This rod moves the paint in a sprayer's double-acting pump, with a 20 mm stroke, 344 times a minute. Distances are down from its cross pin, at the bottom of the stroke.

- Pin: 8 mm, in a fork with a 14.2 mm slot that ends 11 mm above the pin.
- Fixed guides and seals: bush, 14.04 mm bore, at 31 to 46; packing for a 14 mm rod at 46 to 62; packing for a 20 mm piston at 100 to 107; sleeve, 20.1 mm bore, at 107 to 140.
- A fixed part lies at 140.
- Inside the piston: a 7.94 mm ball above a 13 x 3 mm seat and a 1 mm washer, held by an M14 x 1 retainer that reaches 33 mm in from the lower end. Paint passes upward through it.
- Load: 3.65 kN each way, plus 540 N sideways.
- Abrasive, water-based paint. 4,000 a year.

The outside is a sliding surface in wet, abrasive paint. I use stainless 420, hardened through to 50 HRC, ground and hard chromed. The upper part is ground to 13.94 mm, and 0.02 mm of chrome each side brings it to 13.98, free in the 14.04 bush.

The 20 mm piston runs from 99 to 136 mm, so the lower packing stays on it through the whole stroke. The rod ends at 138, 2 mm clear of the fixed part.

The piston is bored 13 mm for the seat, with the M14 x 1 thread below. Above the seat a 10 mm bore guides the ball up to a conical roof, and a 4.5 mm cross hole lets the paint out to both sides.

The rod bends most where it enters the bush. At mid-stroke the 540 N acts 41 mm above it: 22 N·m gives 83 MPa, and the 3.65 kN adds 24 MPa. At the 8.03 mm pin hole 47 mm² remain, and 3,650/47 = 78 MPa. A pin in a hole this wide raises that about 2.4 times at the hole's edge, to some 190 MPa. The rod works hardest there. Only the upstroke pulls on the hole's sides, so this stress comes and goes 344 times a minute, 95 MPa either side of its mean, and fatigue decides. Steel at 50 HRC, with a tensile strength of roughly 1,700 MPa, bears some 700 MPa each way when polished; a machined hole takes off about a third, and hard chrome can halve the rest. That leaves about 230 MPa, over twice the 95. The top ends 9 mm above the pin, with its edge bevelled, so it clears the fork's slot as the fork swings.

CAD program (CadQuery, mm):

```python
"""Piston rod, at the bottom of its stroke. z runs up from the floor; the cross pin is at z = 282."""

import cadquery as cq

CRANK_Z, THROW, ROD_L = 360, 10, 68
WRIST_Z = CRANK_Z - THROW - ROD_L
WRIST_D = 8
PISTON_END, PISTON_SEAT, PISTON_ROOF = 144, 180, 191
CHROME = 0.02
ROD_D = 13.98 - 2 * CHROME
PISTON = [(14, PISTON_END), (18.4, PISTON_END), (20, 146), (20, 183), (17, 185), (17, 193), (ROD_D, 195), (ROD_D, WRIST_Z + 7),
          (12.4, WRIST_Z + 9), (0, WRIST_Z + 9), (0, PISTON_ROOF), (10, PISTON_ROOF - 3), (10, PISTON_SEAT + 1), (13, PISTON_SEAT + 1),
          (13, 156), (14, 156)]


def spun(profile):
    """A round body from (diameter, z) corners."""
    return (
        cq.Workplane("XZ")
        .polyline([(d / 2, z) for d, z in profile])
        .close()
        .revolve(360, (0, 0), (0, 1))
    )


wrist_hole = cq.Workplane("YZ", origin=(0, 0, WRIST_Z)).circle((WRIST_D + 0.03) / 2).extrude(10, both=True)
cross_hole = cq.Workplane("XZ", origin=(0, 0, 188)).circle(4.5 / 2).extrude(10, both=True)

rod = spun(PISTON).cut(wrist_hole).cut(cross_hole)

result = rod
```
